Three assembly screws show on the arm of a handheld gimbal, on the side that faces the phone. They need hiding, and buyers shouldn't be tempted to undo them.

- The screws stand in a row at 0, 9 and 17 mm.
- Their holes are about 4 mm across at the surface; the heads lie 0.3 mm under it.
- The face is flat, 17.4 mm wide, from -7 to +22 mm along the row.
- The phone turns close by, so nothing may stand proud. The face can be recessed to suit.
- Service staff must be able to get at the screws.
- Fingers, dust, sunlight; no load.
- 60,000 a year.

With only 0.3 mm over the screw heads, a moulded cap is out of the question. A self-adhesive PC film 0.25 mm thick fits, and lies flush in a recess of its own depth, where fingers can't catch its edge.

It is 26 x 14 mm, from -4.5 to +21.5 mm along the row. That leaves 2.5 mm of glued film past the end holes and 5 mm at the sides, so each hole is sealed all round. On the 17.4 mm face a rim of about 1.6 mm remains at each side of the recess.

The corners have a radius of 2 mm, since sharp ones peel first. Its plain outline is cut on a steel-rule die. Service peels it off and sticks on a new one.

The model, in build123d:

```python
"""Bar cover. A self-adhesive film over the arm's three screws.

x runs along their row from the film's end, so the first screw is at x = 4.5; z = 0 is the glued face.
"""

from build123d import *

LABEL_W, LABEL_ENDS, LABEL_T = 14, (23.5, 49.5), 0.25  # width, ends and thickness; the ends are counted along the arm, where the first screw is at 28


def outline(points, plane=Plane.XY):
    """A closed sketch through points (u, v), or (u, v, radius) at a rounded corner."""
    with BuildSketch(plane) as sketch:
        with BuildLine():
            Polyline([p[:2] for p in points], close=True)
        make_face()
        for p in points:
            if len(p) > 2:
                fillet(sketch.vertices().sort_by_distance((*p[:2], 0))[0], p[2])
    face = sketch.sketch.face()
    return face if face.normal_at().dot(plane.z_dir) > 0 else -face


def oblong(u0, u1, v0, v1, plane=Plane.XY, radius=0):
    return outline([(u, v, radius)[:3 if radius else 2] for u, v in ((u0, v0), (u1, v0), (u1, v1), (u0, v1))], plane)


def label_outline(gap):
    start, end = LABEL_ENDS
    return oblong(-gap, end - start + gap, -LABEL_W / 2 - gap, LABEL_W / 2 + gap, radius=2 + gap)


with BuildPart() as cover:
    extrude(label_outline(0), LABEL_T)

result = cover.part
```
